- Woven cover for the outside of a cabinet's left end frame.
- Heights are from the ground, depths from the front. The frame is 400 mm deep, of 20 mm square tube, from 85 to 995 mm high. Its two legs run on down to 11 mm.
- Bare metal is needed on the inner face at:
  - two hinges 50 mm long on the front post, at 225 and 755 mm;
  - 13 mm nut heads on the front post at 70 mm, and on the rear post at 212, 412, 668 and 868 mm;
  - 13 mm nut heads on the bottom rail (95 mm high), 80 and 320 mm deep.
- The top rail's end caps stand out 1.5 mm at front and rear, and should lie flush in the cover.
- The back frame stands 3 mm away and has a cover of its own; each may take half.
- Sun, rain and frost. 10,000 a year.

Half of the 3 mm gap leaves 1.5 mm, so that is the thickness of the mat. It is woven from UV-stable polyethylene strand, cut on heated rules that fuse the ends, folded round the frame and laced on by hand.

The mat covers the whole outer face, goes round the edges and reaches 18.5 mm in on the inner face, across the flat of a 20 mm tube. Two strips run on down the legs in the same way, so no bare post shows from the end.

The fold on the inner face is notched 15 mm wide at each 13 mm nut head and 54 mm at each hinge. These notches stay behind the frame and cannot be seen from the end. The front and rear edges are open over the top 20 mm, where the caps fill the gap.

CAD program (CadQuery, mm):

```python
"""Left side wicker.

The origin is the middle of the frame's outer face, 540 mm from the ground and 200 mm from the front.
x points to the front, y up and z out of the cabinet.
"""

import cadquery as cq

BIG = 20  # the square tubes of the frames
CORNER = 1.5
WICKER = 1.5  # thickness of the weave
DEPTH = 400
HEIGHT = 995
GAP = 2 * WICKER  # between two frames: the bolts draw weave against weave
FOOT_H = 8
PLUG_H = 3
BASE_Z = 95
PANEL_Z = BASE_Z - BIG / 2  # lower edge of the sides and the back
BACK_H = (HEIGHT - PANEL_Z - GAP) / 2  # the back is in two halves
BACK_Z = [PANEL_Z + BACK_H / 2, HEIGHT - BACK_H / 2]
LEG_Z = FOOT_H + PLUG_H
NUT_HEAD = 13
BOLT_ROW = [-120, 120]
BACK_ROW = [-100, 100]
NOTCH = NUT_HEAD + 2  # left open in the wicker round a bolt
LUG_DROP = 25  # bolt below the middle of a front rail
LUG_Z = BASE_Z - LUG_DROP
DOOR_Z0 = 113
DOOR_H = 754
DOOR_Z = DOOR_Z0 + DOOR_H / 2
HINGE_ROW = [-265, 265]
HINGE_L = 50
HINGE_NOTCH = HINGE_L + 4
TUCK = BIG - CORNER  # how far a skin reaches in on the back of its frame: across the flat of the tube

h, middle = HEIGHT - PANEL_Z, (HEIGHT + PANEL_Z) / 2


def wrap(base, span, length, both=False):
    """Skin that lies on a frame and goes round two of its edges."""
    tube = base.center(0, -BIG / 2).rect(span - 2 * CORNER, BIG - 2 * CORNER).offset2D(CORNER).extrude(length, both=both)
    gap = base.center(0, -BIG).rect(span - 2 * TUCK, 2 * WICKER).extrude(length, both=both)
    return (
        base.center(0, -BIG / 2)
        .rect(span - 2 * CORNER, BIG - 2 * CORNER)
        .offset2D(CORNER + WICKER)
        .extrude(length, both=both)
        .cut(tube)
        .cut(gap)
    )


def notches(edge, along, width=NOTCH, behind=True):
    """What is left out of a skin's edge at nuts and fittings: all of the wrap, or only what lies behind the frame."""
    x, y = edge
    plane = cq.Plane(
        origin=(x * (DEPTH / 2 + WICKER), y * (h / 2 + WICKER), -BIG),
        xDir=(abs(y), abs(x), 0),
        normal=(x, y, 0),
    )
    points = [(s, 0) for s in along]
    gaps = cq.Workplane(plane).pushPoints(points).rect(width, 2 * CORNER).extrude(-(TUCK + CORNER + WICKER))
    if not behind:
        gaps = gaps.union(cq.Workplane(plane).pushPoints(points).rect(width, 3 * BIG).extrude(-(CORNER + WICKER)))
    return gaps


front, back = (1, 0), (-1, 0)
top, bottom = (0, 1), (0, -1)

skin = wrap(cq.Workplane("XZ"), DEPTH, h / 2 - CORNER, both=True)
for edge in (top, bottom):  # at the corners, the upper and lower tucks run through
    skin = skin.cut(notches(edge, [0], 2 * DEPTH))
skin = (
    skin.union(wrap(cq.Workplane("YZ"), h, DEPTH / 2 - CORNER, both=True))
    .cut(notches(bottom, [-DEPTH / 2, DEPTH / 2], 2 * (BIG + 2 * WICKER), behind=False))
    .cut(notches(bottom, BOLT_ROW))
)

# it runs on down both legs
legs = wrap(cq.Workplane("XZ").workplane(offset=h / 2 - BIG), DEPTH, PANEL_Z + BIG - LEG_Z).cut(
    cq.Workplane("XY").box(DEPTH - 2 * BIG, 2 * HEIGHT, 3 * BIG)
)

# the top rail's plugs lie flush in the weave
plugs = (
    cq.Workplane("XY")
    .pushPoints([(end * DEPTH / 2, (h - BIG) / 2) for end in (-1, 1)])
    .box(CORNER + WICKER, BIG, 3 * BIG)
)

result = (
    skin.union(legs)
    .cut(notches(front, [DOOR_Z + z - middle for z in HINGE_ROW], HINGE_NOTCH))
    .cut(notches(front, [LUG_Z - middle]))
    .cut(notches(back, [z + dz - middle for z in BACK_Z for dz in BACK_ROW]))
    .cut(plugs)
)
```
